Conduits enter a flush panelboard through its top or bottom, and this wall closes either end of the cabinet. The cabinet's body is a channel of 1.5 mm sheet, 372 mm wide inside and 115 mm deep outside, with front lips that leave 345 mm between them. The wall's front edge must lie level with those lips, as the trim rests on both.

Take x from the middle and z from the cabinet's back. Six outgoing conduits arrive at x = ±58, ±103 and ±148, z = 30; each needs a hole of either 22.2 or 28.2 mm, as the installer chooses. The feeder's conduit needs 50 mm at x = 0, z = 49.

An entry that isn't used stays shut to IP30, so no gap may pass a 2.5 mm wire, and must bear 44 N pressed on it. The installer opens the others on site with hand tools. Each panel has two such walls: 4,000 a year.

Seven entries must be shut until someone wants them, and six of them must offer two sizes. I use 1.5 mm galvanised sheet, cut flat, with the knockouts stepped in a press tool.

Each small entry is a 22.2 mm slug inside a 28.2 mm ring. Every rim is cut through by a slit of 0.15 mm, far below the 2.5 mm that IP30 allows, and hangs on short ties. A small slug has two ties, 2 mm wide and opposite each other, so it twists out about them. A ring, like the 50 mm slug, has three of 1.5 mm. Three ties can't act as a hinge, so it stays put until one is broken. Whether the ties bear 44 N is to be tested.

Four flanges, 15 mm deep, point into the cabinet. Three lie against its back and sides for spot welds. The fourth is 344 mm long and fits between the front lips with 0.5 mm at each end.

The side flanges run from z = 3.5 to 111.5, which leaves 2 mm open at every corner. If they stopped at 5.5 and 111, a 3.5 mm wire would pass at each back corner, and one of 2.5 mm would just pass at each front corner, so the wall would miss IP30. At the back they reach 1 mm past the line where the back flange starts to bend, so the blank is notched 1 mm wide between the two.

The part in FreeCAD (millimetres):

```python
"""End wall. Outer face on y = 0. Three flanges lie inside the box, the fourth is level with its front."""

from math import atan2, cos, degrees, radians, sin, tan
import FreeCAD as App
import Part
from FreeCAD import Vector

SHEET = 1.5
SIDES = (-1, 1)

XY = App.Rotation()
XZ = App.Rotation(Vector(1, 0, 0), 90)
YZ = App.Rotation(Vector(0, 1, 0), Vector(0, 0, 1), Vector(1, 0, 0), "ZXY")


def turned(point, angle, about=(0, 0)):
    x, y, a = point[0] - about[0], point[1] - about[1], radians(angle)
    return about[0] + x * cos(a) - y * sin(a), about[1] + x * sin(a) + y * cos(a)


def polar(start, length, angle):
    return turned((start[0] + length, start[1]), angle, start)


def heading(a, b):
    return degrees(atan2(b[1] - a[1], b[0] - a[0]))


BOX_W = 375
BOX_D = 115
BOX_FLANGE = 15
CORNER_GAP = 2  # what the side flanges leave open at each corner: IP30 bars a 2.5 wire
KNOCKOUT_D, KNOCKOUT_INNER_D = 28.2, 22.2  # concentric, for 3/4 and 1/2 inch conduit
KNOCKOUT_FIRST, KNOCKOUT_PITCH, KNOCKOUTS_A_SIDE, KNOCKOUT_Z = 58, 45, 3, 30
KNOCKOUTS = [(i * (KNOCKOUT_FIRST + k * KNOCKOUT_PITCH), KNOCKOUT_Z) for i in SIDES for k in range(KNOCKOUTS_A_SIDE)]
FEEDER_D, FEEDER_Z = 50, 49  # for 1 1/2 inch conduit
KNOCKOUT_STEP, KNOCKOUT_TIE_L, KNOCKOUT_CUT = 1, 2.5, 0.15
KNOCKOUT_TIES = {KNOCKOUT_INNER_D: (2, 2, 0), KNOCKOUT_D: (3, 1.5, 90), FEEDER_D: (3, 1.5, 90)}  # how many, how wide, and the first one's angle


def outline(*corners):
    """A polygon; a corner (x, y, r) is rounded."""
    points = [Vector(c[0], c[1], 0) for c in corners]
    runs = []
    for i, (corner, point) in enumerate(zip(corners, points)):
        if len(corner) == 3:
            r = corner[2]
            back = (points[i - 1] - point).normalize()
            ahead = (points[(i + 1) % len(points)] - point).normalize()
            a = back.getAngle(ahead) / 2
            middle = point + (back + ahead).normalize() * (r / sin(a) - r)
            runs.append((point + back * (r / tan(a)), middle, point + ahead * (r / tan(a))))
        else:
            runs.append((point,))
    edges = []
    for i, run in enumerate(runs):
        edges.append(Part.LineSegment(runs[i - 1][-1], run[0]).toShape())
        if len(run) == 3:
            edges.append(Part.Arc(*run).toShape())
    return Part.Face(Part.Wire(edges))


def disc(d, place, start=0):
    """A disc whose circle starts at an angle. Started at a tie, it leaves no seam in the rim."""
    centre = Vector(place[0], place[1], 0)
    face = Part.Face(Part.Wire(Part.makeCircle(d / 2, centre)))
    return face.rotated(centre, Vector(0, 0, 1), start)


def strip(t, *line, radius=1):
    """The section of sheet that is bent along a middle line, with an inside radius of so many thicknesses."""
    ways = [heading(a, b) for a, b in zip(line, line[1:])]
    left, right = [], []
    for point, before, after in zip(line, ways[:1] + ways, ways + ways[-1:]):
        bend = (after - before + 180) % 360 - 180
        for edge, side in ((left, 1), (right, -1)):
            corner = polar(point, t / 2 / cos(radians(bend / 2)), before + bend / 2 + 90 * side)
            edge.append((*corner, t * (radius if bend * side > 0 else radius + 1)) if bend else corner)
    return outline(*right, *left[::-1])


def prism(sketch, start, end, plane=XY):
    """A sketch on a plane, extruded between two offsets from it."""
    part = sketch.translated(Vector(0, 0, start)).extrude(Vector(0, 0, end - start))
    return part.transformed(App.Placement(Vector(0, 0, 0), plane).toMatrix())


KNOCKOUT_RIMS = [*[(place, d) for place in KNOCKOUTS for d in (KNOCKOUT_D, KNOCKOUT_INNER_D)], ((0, FEEDER_Z), FEEDER_D)]


def knockout_ties():
    """A small slug twists out about its two ties. A ring or the feeder's slug has three, so it can't hinge, and stays until one is broken."""
    ties = []
    for (x, y), d in KNOCKOUT_RIMS:
        count, wide, first = KNOCKOUT_TIES[d]
        tie = Part.makePlane(KNOCKOUT_TIE_L, wide, Vector(x + d / 2 - KNOCKOUT_TIE_L / 2, y - wide / 2, 0))
        ties += [tie.rotated(Vector(x, y, 0), Vector(0, 0, 1), first + k * 360 / count) for k in range(count)]
    return ties


def knockouts():
    """What is pressed inward: a ring round each small slug, and the feeder's slug."""
    faces = [disc(FEEDER_D, (0, FEEDER_Z), KNOCKOUT_TIES[FEEDER_D][2])]
    for place in KNOCKOUTS:
        outer = disc(KNOCKOUT_D, place, KNOCKOUT_TIES[KNOCKOUT_D][2])
        inner = disc(KNOCKOUT_INNER_D, place, KNOCKOUT_TIES[KNOCKOUT_INNER_D][2])
        faces += outer.cut(inner).Faces
    return Part.makeCompound(faces).cut(knockout_ties())


def knockout_cuts():
    """Each rim is cut right through, but for its ties."""
    faces = []
    for place, d in KNOCKOUT_RIMS:
        first = KNOCKOUT_TIES[d][2]
        faces += disc(d, place, first).cut(disc(d - 2 * KNOCKOUT_CUT, place, first)).Faces
    return Part.makeCompound(faces).cut(knockout_ties())


half, mid, bend = BOX_W / 2 - SHEET, SHEET / 2, 2 * SHEET
wall = Part.makeBox(2 * (half - bend), SHEET, BOX_D - SHEET - 2 * bend, Vector(bend - half, 0, SHEET + bend))
sides = strip(SHEET, (mid - half, BOX_FLANGE), (mid - half, mid), (half - mid, mid), (half - mid, BOX_FLANGE))
web = Part.makePlane(2 * (half - bend), 2 * bend, Vector(bend - half, -bend, 0))  # the side flanges run on past the back one's bend without it
flanges = [prism(side, SHEET + CORNER_GAP, BOX_D - SHEET - CORNER_GAP) for side in sides.cut(web).Faces]
for z, reach in ((SHEET + mid, half - bend - 1), (BOX_D - mid, BOX_W / 2 - BOX_FLANGE - 0.5)):
    flanges.append(prism(strip(SHEET, (BOX_FLANGE, z), (mid, z), (mid, BOX_D / 2)), -reach, reach, YZ))
wall = wall.multiFuse(flanges).removeSplitter()
wall = wall.cut(prism(knockouts(), -KNOCKOUT_STEP, 0, XZ))
wall = wall.fuse(prism(knockouts(), -SHEET - KNOCKOUT_STEP, -SHEET, XZ)).removeSplitter()
wall = wall.cut(prism(knockout_cuts(), -2 * SHEET, 0, XZ)).removeSplitter()

result = wall
Part.show(result)
```
